Two wire sheaths leave the back of a powered glove 14 mm apart and run along the forearm to a drive unit. Behind the wrist they have to be gathered, so that they lie as one line and don't catch.

- Sheaths: steel coil, 2.6 mm outside, continuous through the part. They can't be cut here.
- The part sits about 60 mm behind the glove's edge and must stay where it is put along both sheaths.
- The wires' pull and the sheaths' thrust pass straight through; the part carries only its own hold on them.
- It must be possible to move it when the glove is fitted to a new wearer.
- It rests on the forearm: no sharp edges, and no more than 12 mm high.
- Splashes when the glove is washed.
- 20 a year.

The part is a small block with two long bores and cross holes. Sintered PA12 makes it without a tool and doesn't mind water.

The bores are 4.5 mm apart and 3.1 mm in diameter, which leaves 0.25 mm round each sheath for powder-rough walls, and 1.4 mm of nylon between them. Countersunk mouths help threading.

To hold its place yet stay movable, the block clamps each sheath with an M3 screw from the side. It must be an M3 x 6 with a button head: the head meets the block once the sheath is squeezed by 0.3 mm, so the coil can't be crushed onto the wire. Nylon threads would wear with refitting, so the holes take 4 mm metal inserts. That sets the body at 18 mm wide and 8 mm high, with 2 mm of wall above and below the inner half of each insert. Toward the mouth the rounded edges thin that wall, to 1.7 mm at 1 mm deep and to nothing at the face. The long edges are rounded by 2 mm for the arm. Those round the end faces would be sharp on it if they were left square, so the end edges of the body and both edges of the collar have a radius of 0.8 mm. The steps at the neck, 1 mm at their lowest, have no room for 2 mm there. Behind the 20 mm body come a narrower neck and a 2 mm collar, for a total length of 30 mm.

CAD program (CadQuery, mm):

```python
"""Extensor fitting."""

import cadquery as cq

M3_CLEAR = 3.4
LEAD_IN = 0.3
FITTING_BODY, FITTING_NECK, FITTING_COLLAR, FITTING_PITCH, FITTING_SCREW = (20, 18, 8), (8, 11, 6), (2, 13, 8), 4.5, 5
FITTING_BORE = 3.1
FITTING_EDGE = 0.8  # radius round the end faces of body and collar
INSERT_D, INSERT_LENGTH = 4, 4
FITTING_LENGTH = FITTING_BODY[0] + FITTING_NECK[0] + FITTING_COLLAR[0]


def rounded_block(x, size):
    length, width, height = size
    return cq.Workplane("YZ", origin=(x, 0, 0)).rect(width, height).extrude(length).edges("|X").fillet(2)


body = rounded_block(0, FITTING_BODY).faces("|X").edges().fillet(FITTING_EDGE)  # they lie on the arm
neck = rounded_block(FITTING_BODY[0], FITTING_NECK)
collar = rounded_block(FITTING_BODY[0] + FITTING_NECK[0], FITTING_COLLAR).faces("|X").edges().fillet(FITTING_EDGE)
fitting = body.union(neck).union(collar)

for end in ("<X", ">X"):
    fitting = (
        fitting.faces(end)
        .workplane(origin=(0, 0, 0))
        .pushPoints([(FITTING_PITCH / 2, 0), (-FITTING_PITCH / 2, 0)])
        .cskHole(FITTING_BORE, FITTING_BORE + 2 * LEAD_IN, 90, depth=FITTING_LENGTH / 2)
    )
for side in (">Y", "<Y"):  # inserts for the clamp screws
    fitting = (
        fitting.faces(side)
        .workplane(origin=(FITTING_SCREW, 0, 0))
        .cboreHole(M3_CLEAR, INSERT_D, INSERT_LENGTH, depth=(FITTING_BODY[1] - FITTING_PITCH) / 2)
    )

result = fitting
```
